People stop and operate a laboratory robot at a panel behind a window in its end cover, 365 mm wide and open upward from 168 mm above the floor; the cover's outer face is at y −425 from the robot's centre, and the panel's front belongs at y −423. Below is a steel deck at height 121.35 with M5 threads at (±45, −398) and sensor screws at x ±93 that must stay free, and behind the top edge a fixed ledge, 270 to 278 mm high and with its front edge at y −420.72, can give support. At (x, height) it holds a welded Ø47 cup for the stop button (−117, 245), a Ø22 socket (−115, 195), four Ø16 buttons from (35, 256) at 28 mm pitch, a 72 × 30 display (−33, 247) and a 136 × 26 camera (0, 195); a palm may hit the button with 250 N, and 120 are needed yearly.

A hard slap on the stop button is the load that matters. If the panel stood on its foot alone, 250 N at 123 mm above the deck would put 31 Nm into a bend 140 mm wide. In 2.28 mm sheet that is about 250 MPa, more than S235 bears. So the panel runs up to 278 mm and leans on the ledge, which takes about 180 N of the blow close to the button.

One laser-cut blank with a single bend makes face and foot. The face is 373 mm wide and reaches 4 mm behind the cover at each side and 8 mm below the window, and its top corners are cut off at 12 mm. Under 160 mm it narrows to 140 mm, which leaves the sensor screws free. Two screws hold the foot.

The edges are brushed while the blank is flat. The cup is welded in before powder coating, so both get one coat.

The model, in FreeCAD:

```python
"""Control panel. Screwed down at its tongue; its top edge bears on the ledge, which takes a blow on the stop button."""

import FreeCAD as App
import Part
from FreeCAD import Vector

LENGTH = 850
BRACKET = 2.28
EDGE_BREAK = 0.25  # on the cut edges of the outline
SLOT_Z = 278
CLEAR = {2: 2.4, 3: 3.4, 4: 4.5, 5: 5.5, 6: 6.6, 8: 9, 10: 11}


def prism(points, direction):
    """Extrudes a closed outline."""
    return Part.Face(Part.makePolygon(points + points[:1])).extrude(direction)


def edges_at(shape, centres):
    return [e for e in shape.Edges if any(e.CenterOfMass.distanceToPoint(c) < 0.001 for c in centres)]


def both(half):
    return -half, half


CASTER_Z = 115
END_DECK = 6.35
END_DECK_TOP = CASTER_Z + END_DECK
PANEL_SCREWS = [Vector(x, -398, END_DECK_TOP) for x in both(45)]
PANEL, PANEL_Y = (365, 110), 2 - LENGTH / 2
TONGUE_END = -386


def on_panel(x, z):
    return Vector(x, PANEL_Y, z)


def window(at, size, radius):
    """A cutter through the panel, its corners rounded."""
    depth = 5
    box = Part.makeBox(size[0], depth, size[1], at - Vector(size[0] / 2, 1, size[1] / 2))
    corners = [e for e in box.Edges if abs(e.Length - depth) < 0.001]
    return box.makeFillet(radius, corners)


def bore(at, d):
    """A round cutter through the panel."""
    return Part.makeCylinder(d / 2, 5, at - Vector(0, 1, 0), Vector(0, 1, 0))


STOP_AT, PORT_AT, BUTTON_AT = on_panel(-117, 245), on_panel(-115, 195), [on_panel(35 + 28 * k, 256) for k in range(4)]
DISPLAY_AT, DISPLAY, DEPTH_CAMERA_AT, DEPTH_CAMERA = on_panel(-33, 247), (72, 30), on_panel(0, 195), (136, 26)
STOP_HOLE, BUTTON_HOLE = 22, 16  # IEC 60947-5-1
WELL = 47

half, low, tongue = PANEL[0] / 2 + 4, SLOT_Z - PANEL[1] - 8, 70

# The bent sheet, at full width
back_y, deck_z = PANEL_Y + BRACKET, END_DECK_TOP + BRACKET
section = [(PANEL_Y, SLOT_Z), (PANEL_Y, END_DECK_TOP), (TONGUE_END, END_DECK_TOP),
           (TONGUE_END, deck_z), (back_y, deck_z), (back_y, SLOT_Z)]
sheet = prism([Vector(-half, y, z) for y, z in section], Vector(2 * half, 0, 0))
sheet = sheet.makeFillet(2 * BRACKET, edges_at(sheet, [Vector(0, PANEL_Y, END_DECK_TOP)]))
sheet = sheet.makeFillet(BRACKET, edges_at(sheet, [Vector(0, back_y, deck_z)]))

# The outline, seen from the front
side = [(tongue, END_DECK_TOP), (tongue, low), (half, low), (half, SLOT_Z - 12), (half - 12, SLOT_Z)]
outline = prism([Vector(x, 0, z) for x, z in side + [(-x, z) for x, z in side[::-1]]], Vector(0, -LENGTH, 0))
corners = [Vector(x, -LENGTH / 2, low) for x in both(tongue) + both(half)]
outline = outline.makeFillet(4, edges_at(outline, corners))
panel = sheet.common(outline).removeSplitter()


def on_outline(e):
    """True for the outline on either face; not for edges across the thickness, nor for the bend lines."""
    c = e.CenterOfMass
    across = abs(e.Length - BRACKET) < 0.001
    bend_line = abs(c.x) < 0.001 and c.z < SLOT_Z - 0.001 and c.y < TONGUE_END - 0.001
    return not across and not bend_line


panel = panel.makeChamfer(EDGE_BREAK, [e for e in panel.Edges if on_outline(e)])

cutters = [window(DISPLAY_AT, DISPLAY, 1), window(DEPTH_CAMERA_AT, DEPTH_CAMERA, 1)]
cutters += [bore(STOP_AT, WELL), bore(PORT_AT, STOP_HOLE + 0.3)]
cutters += [bore(at, BUTTON_HOLE + 0.2) for at in BUTTON_AT]
cutters += [Part.makeCylinder(CLEAR[5] / 2, BRACKET + 2, at - Vector(0, 0, 1)) for at in PANEL_SCREWS]

result = panel.cut(cutters)
Part.show(result)
```
